This hub is the turning half of a demolition arm's main joints; each arm has one at the shoulder and one at the elbow, so 300 a year.

It is welded through two 10 mm side plates whose outer faces are 112 mm apart, in holes of 68.4 mm. It turns on a fixed 40 mm pin between fork faces 124 mm apart, with a 1.5 mm thrust washer at each end. Inside go two bronze bushes, 50 outside and 40 long, and at each end a 4 mm wiper of the same outside diameter, set 1 mm deep. The joint must be greased from outside through an M6 nipple. Load: up to 96 kN across the pin, swinging slowly, in dust and slurry.

Length comes from the fork: 124 mm less two 1.5 mm washers leaves 121, and I take 120, so the joint has 1 mm of play in all. The hub then stands 4 mm proud of each side plate, enough for a weld all round.

The outside is 68 mm, to slip into the 68.4 holes. One straight 50 mm bore takes both bushes and both wipers, with no steps, so it can be bored through in one pass after welding has pulled it. That leaves a 9 mm wall. The load spreads over 2 x 40 x 40 mm of bush, which is 30 MPa.

The bushes end 30 mm apart. That gap is the grease store, and the 6 mm nipple hole enters it through one wall at mid-length, so grease runs outward through both bushes and past the wipers. Turned from S355, which welds to the arm.

The model, in CadQuery:

```python
"""Arm hub 40x120."""

import cadquery as cq

BOSS_OD, BUSH = {40: 68, 35: 60, 30: 50}, {40: (50, 40), 35: (45, 30)}  # ISO 4379 bush: outside, length
NIPPLE_D = 6


def sleeve(od, bore, long, edge=0.8):
    return (
        cq.Workplane("XY")
        .circle(od / 2)
        .circle(bore / 2)
        .extrude(long)
        .faces("|Z")
        .edges()
        .chamfer(edge)
    )


def make_hub(d, long):
    hub = sleeve(BOSS_OD[d], BUSH[d][0], long)  # H7 for two bushes and two wipers, bored after welding
    nipple = cq.Workplane("YZ", origin=(0, 0, long / 2)).circle(NIPPLE_D / 2).extrude(BOSS_OD[d])
    return hub.cut(nipple)


result = make_hub(40, 120)
```
